A mobile robot's arm is hinged in a steel bracket bolted to the tail of its hull. When the arm lifts, the bracket's top is pulled rearward. This part leads that pull into the frame on top of the hull, one on each side.

Datum: tail face x = 0 (forward positive), hull centreline y = 0, top of the frame z = 0, in mm.

- Bracket: 6 mm steel, front face at x = 0, flank's outer face at y = 129.5, outer bend radius 14. It stands well above z = 0.
- Frame: 12 mm aluminium, flat, tapped M8 at (18, 102) and (18, 120).
- The hull's side is at y = 135.
- A removable deck leaves a recess on the frame as far forward as x = 31 and as far inward as y = 92.
- Pull: up to 13 kN rearward on each, if the bolts lower down take none.
- Outdoor use, rain.
- 50 a year, for left and right.

The pull runs from a bent steel corner into a flat frame, so a flat plate lying on the frame does it without bending. Mild steel welds to the bracket, and 6 mm matches the bracket's own sheet.

The plate wraps the bend. Its inner corner has the bend's 14 mm radius, and a 5.5 mm wide tongue runs 18 mm back along the flank. The weld can therefore follow the front face, the corner and the side.

Two 8.2 mm holes take M8 screws into the frame, 6.5 kN of shear each. Across the holes, (42 - 16.4) x 6 = 154 mm² carries 13 kN at 85 MPa, well under the 235 MPa yield.

The outline stays 1 mm inside the deck's recess, so the deck lifts off while the tie stays. It is laser-cut and symmetrical through its thickness, so one part turned over serves both sides. It is painted after welding.

CAD program (CadQuery, mm):

```python
"""Bracket tie. Wraps the bracket's bend, and leads the pull of the shoulder pin into the top frame.

The tail face lies at x = -460 here; y and z are as in the brief. Drawn for the left side.
"""

import cadquery as cq

PLATE = 6
TAIL_X = -460
HULL_HALF = 135
BUSH = (20, 25, 25, 30, 2.5)
CHORD = 25
CHORD_Y = 107.5
ARM_OUT = CHORD_Y + CHORD / 2
END_PLAY = 0.5
SHOULDER_HALF = ARM_OUT + 0.5  # half the length of the arm's hinge sleeve, which ends 0.5 outside the arm's tubes
BRACKET_IN = SHOULDER_HALF + BUSH[4] + END_PLAY
BRACKET_OUT = BRACKET_IN + PLATE
BRACKET_BEND, TIE_FRONT, TIE_IN, TIE_SCREWS = 8, -430, 93, [(-442, 102), (-442, 120)]  # the bracket's ties to the top frame

tie = (
    cq.Workplane("XY")
    .polyline([
        (TIE_FRONT, TIE_IN),
        (TIE_FRONT, HULL_HALF),
        (TAIL_X - 18, HULL_HALF),
        (TAIL_X - 18, BRACKET_OUT),
        (TAIL_X, BRACKET_OUT),
        (TAIL_X, TIE_IN),
    ])
    .close()
    .extrude(PLATE)
    .edges(cq.selectors.NearestToPointSelector((TAIL_X, BRACKET_OUT, PLATE / 2)))
    .fillet(BRACKET_BEND + PLATE)
    .edges("|Z and >X")
    .fillet(4)
    .edges("|Z and <X and >Y")
    .fillet(2)
    .faces(">Z")
    .workplane(origin=(0, 0, 0))
    .pushPoints(TIE_SCREWS)
    .hole(8.2)
)

result = tie
```
